The front wheels of our combat robot turn on fixed axles and are driven by belt. The axle must be adjustable by 0.6 mm forward or back to tension that belt, then clamp firmly, all from outside with the wheel on.

Distances are from the chassis wall outward. An M4 screw runs through the axle's place into the wall and doesn't move. Round it the wall has an oblong seat, 8.2 high, 9.4 long and 1.5 deep. The wheel's two plastic bushes have a bore of 7.95 once pressed in; their end faces lie at 2.5 and 25.0. A washer, 12 across, stands at 25.2, backed by the guard plate through which the screw is tightened. The belt pulls with up to 60 N at 21. Dust and chips get in. Quantity: six a year.

The axle is a sleeve that the M4 screw clamps between wall and washer. With the screw slack it slides; tightened, it is held at both ends.

The bore is 5.2 mm, which gives the 4 mm screw 0.6 mm either way. A pilot 1.3 mm long enters the oblong seat and keeps the axle at its height, without touching the seat's floor.

The journal is 7.9 mm, which leaves 0.05 mm of running play in the bushes. A collar, 13 mm across and 2.2 mm thick, spreads the clamping force on the wall and stops the inner bush. With the washer at the other end, the wheel has 0.5 mm of end play.

It is turned from 7075 and anodised, for a hard surface under the plastic bushes. The 1.35 mm wall is ample: supported at both ends, the tube sees about 5 MPa from the belt.

CAD program (OpenSCAD, mm):

```openscad
// Front axle. A sleeve that the side screw clamps between tub and washer; the wheel has 0.5 of end play. z = 0 on the tub's wall.
//
// With that screw slack the wheel is pushed forward until the belt is taut, and the screw is tightened from outside.

$fn = 96;

lead_in = 0.3;
axle_take_up = 0.6;  // each front axle slides so far either way to tension its belt
tub_half = 72;
plate_x = 97.7;
bush_bore = 8;
axle_d = bush_bore - 0.1;  // runs free in the bushes as pressed in
axle_bore = 4 + 2 * axle_take_up;
axle_collar_d = 13;
axle_collar = 2.2;
axle_in_tub = 1.5;
axle_washer_thick = 1;
axle_washer_sunk = 0.5;
axle_pilot = axle_in_tub - 0.2;
axle_end = plate_x - tub_half + axle_washer_sunk - axle_washer_thick;

module axle() {
    r = axle_d / 2;
    rotate_extrude()
        polygon([
            [axle_bore / 2, -axle_pilot],
            [r - lead_in, -axle_pilot],
            [r, lead_in - axle_pilot],
            [r, 0],
            [axle_collar_d / 2, 0],
            [axle_collar_d / 2, axle_collar],
            [r, axle_collar],
            [r, axle_end - lead_in],
            [r - lead_in, axle_end],
            [axle_bore / 2, axle_end]
        ]);
}

axle();
```
